- Keeps 6 mm wire rope on the drum of a hand winch, at the end away from the gears.
- Sits on a 22 mm spigot of the steel drum core, against a shoulder 32 mm across. The shoulder is the datum.
- The rope piles up to a radius of 64 mm. On the outermost layer it pulls with up to 4.6 kN and leans on the flange.
- The winch's wall stands 19.5 mm beyond the shoulder.
- A 17 mm shaft runs past, parallel to the drum, 92.7 mm from its axis.
- It must never turn or work loose on the core.
- Outdoors, wet and salty. 50,000 a year.

Rope wedging down between the flanges pushes them apart, so this one has to be stiff without being heavy. I dish it. It is flat out to a radius of about 37 mm, then slopes outward by 9 mm to the rim, with a blend of 40 mm radius between. That stiffens 2 mm sheet and widens the drum's mouth for the rope.

The diameter is 158 mm. The rim stands 15 mm above the piled rope and clears the passing shaft by 5 mm. Its outer face is 11 mm beyond the shoulder, which leaves 8.5 mm to the wall.

The material is S355, because it is welded to the core. It is blanked and dished in a press, and the 22.1 mm centre hole is pierced last, so that forming can't pull it out of round.

The model, in CadQuery:

```python
"""Plain flange."""

import math

import cadquery as cq

PLAY = 0.1
FLANGE_D = 158
FLANGE_T = 2
DISH_FLAT_R = 42
DISH_RISE = 9
DISH_BLEND = 40
SPIGOT_D = 22
FLANGE_HOLE = SPIGOT_D + PLAY

# The blend meets the flat and the cone at equal distances from their corner
slope = math.atan2(DISH_RISE, FLANGE_D / 2 - DISH_FLAT_R)
tangent = DISH_BLEND * math.tan(slope / 2)
blend_in = DISH_FLAT_R - tangent
blend_out = DISH_FLAT_R + tangent * math.cos(slope)
blend_rise = tangent * math.sin(slope)

result = (
    cq.Workplane("XZ")
    .moveTo(FLANGE_HOLE / 2, 0)
    .lineTo(blend_in, 0)
    .tangentArcPoint((blend_out, blend_rise), relative=False)
    .lineTo(FLANGE_D / 2, DISH_RISE)
    .lineTo(FLANGE_D / 2, DISH_RISE + FLANGE_T)
    .lineTo(blend_out, blend_rise + FLANGE_T)
    .tangentArcPoint((blend_in, FLANGE_T), relative=False)
    .lineTo(FLANGE_HOLE / 2, FLANGE_T)
    .close()
    .revolve(360, (0, 0, 0), (0, 1, 0))
)
```
